- Keeps a rod's bearing from walking off the end of a crank pin on a painting robot.
- Bearing: sealed, bore 25 mm, inner ring about 33 outside. Only the inner ring may be touched.
- Pin: 25 mm, ending 0.5 below the bearing's face, with an M10 thread in its middle. The cap screw's head is 16 across.
- Round the bearing's face sits a circlip, open to 44.7 mm, which moves with the rod.
- The rod's large force is radial and passes the washer by; endways there is only a light push.
- Works in the open, in paint mist and solvent.
- 300 a year.

A plain M10 washer is 20 across and would drop inside the 25 mm ring, and a large one is only 2.5 thick, so this one is made. It is turned from stainless 304 bar, since it sits unpainted in solvent.

The outside is 31. That overlaps the bearing's inner ring by 3 all round, stays clear of the seal beyond 33, and leaves 6.8 to the moving circlip. Because the pin ends 0.5 below the ring, the washer presses on the ring and not on the pin. It is 5 thick, as it has to bridge from the screw's head out to the ring. Over that lever of some 6 mm, 304 with a yield of 205 MPa starts to give at about 5 kN and dishes at about 13 kN. An M10 cap screw at its full torque pulls with 30 kN or more, and would bend the washer's middle down onto the pin. So the screw is tightened to 10 N m only, which gives about 5 kN (10 / (0.2 x 0.010)), ample for the light push, and is set with thread locker. The hole is 10.5 for the M10 screw, close enough to keep the washer central. Both faces are alike.

CAD program (OpenSCAD, mm):

```openscad
// Pin washer.

$fn = 96;

outside = 31;    // diameter
inside = 10.5;   // diameter of the bore
height = 5;
chamfer = 0.5;   // on each edge, outside and in the bore

// Half section as (radius, z), revolved about the z axis.
module turn() {
    r_out = outside / 2;
    r_in = inside / 2;

    rotate_extrude()
        polygon([
            [r_in + chamfer, 0],
            [r_out - chamfer, 0],
            [r_out, chamfer],
            [r_out, height - chamfer],
            [r_out - chamfer, height],
            [r_in + chamfer, height],
            [r_in, height - chamfer],
            [r_in, chamfer]
        ]);
}

turn();
```
